Datum: midway between two pivot axes; x along the robot, y up, mm.
- Holds one driven wheel and two castor arms under a robot's chassis.
- Chassis: underside at y 59, with holes for M8 screws at x ±116 and ±160 and for 6 mm dowels at x ±100. On top of it, 20 mm cross members run across the robot at x ±138.
- Hub motor: shaft at (0, 7.5), 20 across with upright flats 16 apart. A 32 mm shoulder bears on the outer face; an M16 thread starts 30 further in. Torque peaks at 18 N m. The wheel's middle is 64 outboard and may carry 740 N.
- Arms: 16 mm pins at (±64, 0) in 18 mm bushes. Each arm has an 8 mm pin, to be stopped when 34 above the pivot and 6 outward.
- Dampers: on the inner face about each pivot, two M6 screws 82 apart. Under each damper, a bush's 24 mm flange, a shim and a circlip take up 3.3 mm and must lie below the inner face.
- Below y 25, castors sweep everything beyond x ±165. Keep above y -30.
- Wet floors; 400 a year.

Wheel and arms must stay parallel, so both pivot bores and the motor's slot are cut in one set-up, from 30 mm 6061-T6 plate. That thickness brings the nut to the start of the shaft's thread.

The slot is open below. The wheel goes in from underneath, and the robot's weight presses the shaft into the closed end. At 18 N m the flats press with up to 27 MPa.

The wheel's overhang is the hard case: 740 N × 64 mm = 47 N m about the block's outer edge. Over the 15 mm from there to the screw line, and four M8 screws, that is about 0.8 kN each.

The ends rise into ears 27 mm deep, which pass above the castors' sweep and still hold 19 mm of thread. A 20 mm port above each pivot stops the arm's pin, and four windows save weight. The outline is symmetrical, so one piece serves both sides.

The model, in FreeCAD:

```python
"""Pivot block. Carries one side's hub motor and both its castor arms, from cross member to cross member."""

import math

import FreeCAD as App
import Part
from FreeCAD import Vector

PITCH = {3: 0.5, 4: 0.7, 5: 0.8, 6: 1, 8: 1.25, 10: 1.5}
TAP_DRILL = {3: 2.5, 4: 3.3, 5: 4.2, 6: 5, 8: 6.8, 10: 8.5}
CHAMFER = 0.5
CHASSIS_Z = 134
CHASSIS_T = 3
AXLE_Z = 82.5
MOTOR_SHAFT = 20
MOTOR_FLATS = 16
PIVOT_Y, PIVOT_Z = 64, 75
ARM_LOW = 18
BUSH = (18, 24, 12, 1)  # seat, flange, length, flange's thickness
BLOCK_T, BLOCK_EAR, BLOCK_SCREW_YS, BLOCK_PORT, BLOCK_PORT_UP, BLOCK_RECESS = 30, 27, (116, 160), 20, 34, (28, 5)  # the screws straddle the cross members
BLOCK_WINDOWS = [(22, 48, 12, 50), (80, 105, 12, 39)]  # from and to, along and up
BLOCK_DOWEL = (6, 12)
BLOCK_DOWEL_Y = 100
DAMPER_PITCH = 82
SLIP_FIT = 0.02
SIDES = (-1, 1)


def both_halves(half):
    """A closed outline from its +x half."""
    return [*half, *[(-x, y, radius) for x, y, radius in reversed(half)]]


def rounded(points, z):
    """A polygon of (x, y, corner radius), as a face at height z."""
    corners = [Vector(x, y, z) for x, y, _ in points]
    arcs = []
    for i, corner in enumerate(corners):
        radius = points[i][2]
        back = (corners[i - 1] - corner).normalize()
        ahead = (corners[(i + 1) % len(corners)] - corner).normalize()
        half_angle = back.getAngle(ahead) / 2
        reach = radius / math.tan(half_angle)
        middle = (back + ahead).normalize() * (radius / math.sin(half_angle) - radius)
        arcs.append((corner + back * reach, corner + middle, corner + ahead * reach))
    edges = []
    for i, (start, middle, end) in enumerate(arcs):
        edges.append(Part.Arc(start, middle, end).toShape())
        edges.append(Part.LineSegment(end, arcs[(i + 1) % len(arcs)][0]).toShape())
    return Part.Face(Part.Wire(edges))


def bore(d, low, high, at):
    return [Part.makeCylinder(d / 2, high - low, Vector(x, y, low)) for x, y in at]


def holes(places, into, d, depth):
    """Holes that run from each place in the direction into."""
    return [Part.makeCylinder(d / 2, depth, place, into) for place in places]


def drilled(places, into, d, depth):
    """Blind holes that end in the drill's point."""
    points = [Part.makeCone(d / 2, 0, 0.3 * d, place + into * depth, into) for place in places]
    return holes(places, into, d, depth) + points


def tapped(places, into, d, depth):
    """Blind tapped holes; the tap drill runs on by three pitches and ends in its point."""
    return holes(places, into, d, depth) + drilled(places, into, TAP_DRILL[d], depth + 3 * PITCH[d])


DROP = CHASSIS_Z - PIVOT_Z
AXLE_RISE = AXLE_Z - PIVOT_Z
BLOCK_THREADS, BLOCK_DOWELS = ([Vector(s * y, DROP, 0) for s in SIDES for y in ys] for ys in (BLOCK_SCREW_YS, [BLOCK_DOWEL_Y]))
PIVOT_SPOTS, DAMPER_SPOTS = ([(s * x, 0) for s in SIDES] for x in (PIVOT_Y, DAMPER_PITCH / 2))


def lead_in(d, z, at, into):
    """Chamfers the mouth of a bore."""
    return Part.makeCone(d / 2 + CHAMFER, d / 2, CHAMFER, Vector(*at, z), into)


def block_outline():
    knee, end = BLOCK_SCREW_YS[0] - 2, BLOCK_SCREW_YS[1] + 9
    return both_halves([(PIVOT_Y + 12, -ARM_LOW, 20), (knee, -8, 8), (knee, DROP - BLOCK_EAR, 12), (end, DROP - BLOCK_EAR, 4), (end, DROP, 1)])


def block_openings():
    """The slot that takes the flats of the motor's shaft from below, and the windows that lighten the block."""
    slot = both_halves([(MOTOR_FLATS / 2 + 0.1, y, 4.5) for y in (-ARM_LOW - 6, AXLE_RISE + MOTOR_SHAFT / 2)])
    return [slot, *([(s * a, low, 6), (s * b, low, 6), (s * b, high, 6), (s * a, high, 6)] for s in SIDES for a, b, low, high in BLOCK_WINDOWS)]


BLOCK_TAPS, DAMPER_TAP = (8, 19), (6, 13)
BLOCK_PORTS, DAMPER_HOLES = [(x, BLOCK_PORT_UP) for x, _ in PIVOT_SPOTS], [(x + u, 0) for x, _ in PIVOT_SPOTS for u, _ in DAMPER_SPOTS]
DOWEL_SEAT = (BLOCK_DOWEL[0] - SLIP_FIT, BLOCK_DOWEL[1] - CHASSIS_T)

inner = BLOCK_T / 2
through = Vector(0, 0, BLOCK_T)
up, down, inward = Vector(0, 0, 1), Vector(0, 0, -1), Vector(0, -1, 0)

block = rounded(block_outline(), -inner).extrude(through)
cutters = [rounded(opening, -inner).extrude(through) for opening in block_openings()]
cutters += bore(BLOCK_PORT, -inner, inner, BLOCK_PORTS)
cutters += bore(BUSH[0], -inner, inner, PIVOT_SPOTS)
cutters += bore(BLOCK_RECESS[0], inner - BLOCK_RECESS[1], inner, PIVOT_SPOTS)
for spot in PIVOT_SPOTS:
    cutters.append(lead_in(BUSH[0], inner - BLOCK_RECESS[1], spot, down))
    cutters.append(lead_in(BUSH[0], -inner, spot, up))
cutters += tapped([Vector(x, y, inner) for x, y in DAMPER_HOLES], down, *DAMPER_TAP)
cutters += tapped(BLOCK_THREADS, inward, *BLOCK_TAPS)
cutters += drilled(BLOCK_DOWELS, inward, *DOWEL_SEAT)

result = block.cut(cutters).removeSplitter()
Part.show(result)
```
